- Keeps a brittle ring magnet together on a motor shaft at 69,000 rpm.
- Magnet: samarium-cobalt, 15 outside, 12 inside, 20 long, magnetised across. It is ground outside. Datum: its lower end.
- The sleeve goes on before the magnet is bonded to its shaft, and must still grip at full speed.
- Motor core round it: 18 bore, 0 to 20. A running gap of at least 0.5 mm in radius is needed.
- The sleeve must not short the magnet's field.
- Backing vacuum, warm.
- 600 a year, one per pump.

If the magnet cracked, it would press outward with density × speed² × radius × thickness = 8,400 × 7,226² × 0.00675 × 0.0015, or 4.4 MPa. The sleeve has to press inward harder than that.

I make its bore 14.94 mm, 0.06 mm tight. Sleeve and magnet share the squeeze about three to one, which puts roughly 300 MPa in the sleeve and 30 MPa on the magnet. Grade 5 titanium bears this well, and it is non-magnetic.

The outside is 16.6 mm. The wall is then 0.83 mm, thick enough to turn, and 0.7 mm of air remains to the core.

The sleeve covers the magnet's full 20 mm. At one end the bore flares to 15.3 mm over 0.7 mm, so the magnet starts straight when pressed.

The part in FreeCAD (millimetres):

```python
"""Magnet sleeve."""

import FreeCAD as App
import Part
from FreeCAD import Vector

SLEEVE_FIT = 0.06
CORE_L = 20
MAGNET_D = 15
SLEEVE_D = 16.6
SLEEVE = [(SLEEVE_D, 0), (SLEEVE_D, CORE_L), (MAGNET_D + 0.3, CORE_L), (MAGNET_D - SLEEVE_FIT, CORE_L - 0.7), (MAGNET_D - SLEEVE_FIT, 0)]

points = [Vector(d / 2, 0, z) for d, z in SLEEVE]
half = Part.Face(Part.makePolygon(points + points[:1]))
body = half.revolve(Vector(0, 0, 0), Vector(0, 0, 1), 360)

result = body
Part.show(result)
```
